We need a mounting for a swivel castor at the front end of a swinging arm, 800 a year.

Take the castor's swivel axis as datum. Its top plate is 92 x 76, long side fore and aft, with four M8 threads at 72 x 56; the screws come from above. The arm is a 12 mm steel plate on edge, which stands along the middle of your part from 24 ahead of the axis to beyond its rear end. The arm's lower edge lies 8 above the castor's plate.

The castor pushes up with 2.7 kN over a ridge, and its wheels trail 22 from the axis in any direction. There is room for 104 x 88. The floor is dry but dusty.

With the castor swung sideways, its load sits 22 off the middle, and one pair of screws takes 0.89 of it, or 2.4 kN. Those screws are 28 out and the arm's face 6, so the plate bends over a lever of 22.

The part is a plate of S355, laser cut and 8 thick to fill the gap. Only the 74 of its length that lies under the arm counts: 74 x 8²/6 = 790 mm³, which gives about 67 MPa. No ribs are needed.

At 100 x 84 it covers the castor's plate with 4 to spare all round, and leaves open edges on both sides of the arm for welding. Corners are rounded to 8. The screw holes are 9, so the castor can be lined up before tightening.

The part in CadQuery (millimetres):

```python
"""Rocker shelf."""

import cadquery as cq

SHELF_T = 8
CASTOR_PITCH = (72, 56)


def make_rocker_shelf():
    return (
        cq.Workplane("XY")
        .rect(100, 84)
        .extrude(SHELF_T)
        .edges("|Z")
        .fillet(8)
        .faces(">Z")
        .workplane(origin=(0, 0, SHELF_T))
        .rarray(*CASTOR_PITCH, 2, 2)
        .hole(9)
    )


result = make_rocker_shelf()
```
